Needed, one a year: a finger grip for the hand crank of a bench-tested generator.

Datum: top of the steel washer on which the grip's screw stands.

- The grip turns freely on a shoulder screw 8 across and 40 long, with a head 13 across and 5.5 high.
- The washer is 12 across.
- The crank circles at up to 200 rpm. Once a turn the grip passes a frame rail whose face is 27 from the screw's axis, from 34 up. Fingers must have at least 15 there.
- The head must not stand proud, where it could catch a finger.
- A hand may push with 150 N at mid-height.
- Damp air, no lubrication.

Acetal runs dry on a steel shoulder and does not swell much in damp air, so the grip needs no bush. It is turned from black bar.

The bore is 8.2. Pressure under 150 N is 150 / (8 × 39.6) = 0.5 MPa, which is low for acetal.

The grip is 48 high. A 14 pocket, 8.4 deep, takes the screw's head and leaves it 2.5 below the top. The seat is at 39.6, so the grip has 0.4 of end float under the head and cannot be clamped by the screw.

The largest diameter is 18, which leaves 18 to the rail and 2 of wall round the pocket. The lower 30 taper to 14 at the foot. Fingers hold this part, below the rail, and the widening keeps them from sliding up toward it.

The model, in FreeCAD:

```python
"""Grip."""

import FreeCAD as App
import Part
from FreeCAD import Vector

play = 0.1
end_float = 0.4  # of the grip, under the screw's head
grip_h, grip_d, grip_foot_d, grip_taper, grip_pocket_d, grip_pin, grip_edge = 48, 18, 14, 30, 14, 40, 1
pin_d = 8
Z = Vector(0, 0, 1)


def rims(part, *sizes):
    """The circular edges about Z that have the given (diameter, height)."""
    return [e for e in part.Edges if isinstance(e.Curve, Part.Circle)
            and any(abs(e.Curve.Radius - d / 2) + (e.Curve.Center - Z * z).Length < 1e-3 for d, z in sizes)]


grip_seat = grip_pin - end_float

grip = Part.makeCone(grip_foot_d / 2, grip_d / 2, grip_taper)
grip = grip.fuse(Part.makeCylinder(grip_d / 2, grip_h - grip_taper, Z * grip_taper)).removeSplitter()
grip = grip.cut(Part.makeCylinder((pin_d + 2 * play) / 2, grip_h))
grip = grip.cut(Part.makeCylinder(grip_pocket_d / 2, grip_h - grip_seat, Z * grip_seat))
grip = grip.makeChamfer(grip_edge, rims(grip, (grip_d, grip_h)))

result = grip
Part.show(result)
```
